- Wipes dust and chips off a rail ahead of a ball carriage, in both directions of travel.
- Datum: rail foot z = 0, rail centre x = 0; depth counts outward from the carriage's cap.
- Rail: 12 wide, 8 high, edges chamfered 0.4. A groove of about 1.2 radius at x = ±6.25, z = 5.7, with a slot 0.8 wide from its bottom in to x = ±4.
- Bonded to a steel plate 0.4 thick lying on the cap: 25.4 wide, z = 3.5 to 11.9, opening 14 wide up to z = 9.
- Cap outline: 26.4 wide, z = 3 to 12.4.
- Screw heads 3.2 across and 1.3 high bear on the plate at x = ±7.7, z = 10.1. An oil needle reaches its hole at x = 0, z = 10.5.
- Depth available: 4 mm.
- The whole carriage must push with under 1 N, so drag has to be a small part of that.
- Oil, 5 to 60 °C. 200,000 a year.

Oil and a low drag ask for soft nitrile rubber, compression moulded onto the plate, which keeps it from shrinking.

The lip is 0.25 thick and 0.05 tight on the rail's top, sides and grooves. It slants in by 0.3 over 1.3 of depth, about 13 degrees, so contact bends it and doesn't compress it. Round it the rubber is 0.6 thinner, which leaves the lip's edge standing free. Drag is estimated at 0.15 N or less for an oiled pair, to be tested.

A lip inside the narrow slot would be too fine to mould well. A tab 0.6 wide screens the slot instead, 0.1 clear at each side.

The seal is 1.7 deep, flush with the screw heads on the plate. Seats of 3.4 let the heads reach the steel, and a notch 3 wide opens the way to the oil hole. A 0.5 rim covers the plate's outer edge. The mould's pins leave two 1.3 dimples.

The part in FreeCAD (millimetres):

```python
"""End seal. Rubber, bonded to the plate; its thin, slanted lip wipes the rail's top, sides and raceways."""

import math

import FreeCAD as App
import Part
from FreeCAD import Vector

RAIL_W = 12
RAIL_H = 8
RAIL_CHAMFER = 0.4
BALL_X, BALL_Z = 6.25, 5.7  # centre line of a loaded row
BALL_D = 2.381
BODY_FOOT = 3
BODY_CHAMFER = 0.4
SCREW_X, SCREW_Z = 7.7, 10.1
CAP_W = 26.4
CAP_TOP = 12.4
CAP_CHAMFER = 1.3
SEAL_T, SEAL_R = 1.7, 0.3
LIP_BITE = 0.05  # the lip is drawn into the rail, and bends back on it
LIP_T, LIP_FLARE = 0.25, 0.3  # its edge, and how much further from the rail its root stands
LIP_W, LIP_TOP, LIP_STEP = 15, 9.2, 0.6  # thinner field round the rail
TAB_X, TAB_L, TAB_W = 4.8, 1, 0.6  # screens the rail's slot without touching it
NOTCH_W, HEAD_SEAT = 3, 3.4  # recesses down to the plate, for the oil hole and the screw heads
DIMPLE_X, DIMPLE_Z, DIMPLE_D = 11.3, 9.5, 1.3  # left by the pins that hold the plate in the mould
PLATE_T, PLATE_INSET, PLATE_GAP = 0.4, 0.5, 1  # steel backing


def pair(x, z):
    """A place and its mirror image."""
    return [(x, z), (-x, z)]


def end_outline(inset=0):
    """Outline that cap, seal and seal plate share."""
    x = CAP_W / 2 - inset
    bottom, top = BODY_FOOT + inset, CAP_TOP - inset
    # an inset shortens the legs of the 45 degree chamfers
    shorter = inset * (2 - math.sqrt(2))
    foot, head = BODY_CHAMFER - shorter, CAP_CHAMFER - shorter
    points = [
        (x - foot, bottom),
        (x, bottom + foot),
        (x, top - head),
        (x - head, top),
        (-x + head, top),
        (-x, top - head),
        (-x, bottom + foot),
        (-x + foot, bottom),
    ]
    points.append(points[0])
    return Part.Face(Part.makePolygon([Vector(px, 0, pz) for px, pz in points]))


def rail_opening(gap, depth=0):
    """Room for the rail: its corners, from the right foot over the top to the left foot."""
    x, z = RAIL_W / 2 + gap, RAIL_H + gap
    c = RAIL_CHAMFER + gap / 2
    points = [(x, 0), (x, z - c), (x - c, z), (-x + c, z), (-x, z - c), (-x, 0)]
    return [Vector(px, -depth, pz) for px, pz in points]


def lip_section(gap, flare, depth):
    """Rail opening with the raceways' bulges, at one depth."""
    points = rail_opening(gap + flare, depth)
    x = points[0].x
    ball_x, r = BALL_X + flare, BALL_D / 2 - gap
    h = math.sqrt(r**2 - (ball_x - x) ** 2)
    low, tip, high = [
        Vector(px, -depth, pz)
        for px, pz in ((x, BALL_Z - h), (ball_x - r, BALL_Z), (x, BALL_Z + h))
    ]
    low2, tip2, high2 = [Vector(-p.x, p.y, p.z) for p in (low, tip, high)]
    edges = Part.makePolygon([points[0], low]).Edges
    edges.append(Part.Arc(low, tip, high).toShape())
    edges += Part.makePolygon([high] + points[1:5] + [high2]).Edges
    edges.append(Part.Arc(high2, tip2, low2).toShape())
    edges += Part.makePolygon([low2, points[5], points[0]]).Edges
    return Part.Wire(edges)


def lip_face(gap):
    """The room inside a face of the lip, which slants outward from the plate to that gap from the rail."""
    sections = [
        lip_section(gap, flare, depth)
        for depth, flare in ((PLATE_T, LIP_FLARE), (SEAL_T, 0))
    ]
    return Part.makeLoft(sections, True, True)


def lip_room():
    """What the seal leaves free inside its plate and its lip."""
    points = rail_opening(PLATE_GAP)
    room = Part.Face(Part.makePolygon(points + points[:1])).extrude(Vector(0, -PLATE_T, 0))
    return room.fuse(lip_face(-LIP_BITE))


seal = end_outline().extrude(Vector(0, -SEAL_T, 0))
seal = seal.makeFillet(SEAL_R, [e for e in seal.Edges if e.CenterOfMass.y < -SEAL_T + 0.01])
seal = seal.cut(Part.makeBox(LIP_W, LIP_STEP, LIP_TOP, Vector(-LIP_W / 2, -SEAL_T, 0)))

recesses = [
    Part.makeBox(NOTCH_W, SEAL_T, CAP_TOP, Vector(-NOTCH_W / 2, -PLATE_T - SEAL_T, LIP_TOP))
]
for x, z in pair(SCREW_X, SCREW_Z):
    recesses.append(
        Part.makeCylinder(HEAD_SEAT / 2, SEAL_T, Vector(x, -PLATE_T, z), Vector(0, -1, 0))
    )
for x, z in pair(DIMPLE_X, DIMPLE_Z):
    recesses.append(
        Part.makeCylinder(DIMPLE_D / 2, SEAL_T, Vector(x, -PLATE_T, z), Vector(0, -1, 0))
    )
for recess in recesses:
    seal = seal.cut(recess)

seal = seal.fuse(lip_face(LIP_T - LIP_BITE))
below = Part.makeBox(
    CAP_W, 2 * SEAL_T, 2 * BODY_FOOT, Vector(-CAP_W / 2, -2 * SEAL_T, -BODY_FOOT)
)
seal = seal.cut(below).removeSplitter()
seal = seal.cut(lip_room())
for x, z in pair(TAB_X, BALL_Z):
    tab = Part.makeBox(TAB_L, LIP_T, TAB_W, Vector(x - TAB_L / 2, -SEAL_T, z - TAB_W / 2))
    seal = seal.fuse(tab)
seal = seal.removeSplitter()
# room for the plate
seal = seal.cut(end_outline(PLATE_INSET).extrude(Vector(0, -PLATE_T, 0)))

result = seal.removeSplitter()
Part.show(result)
```
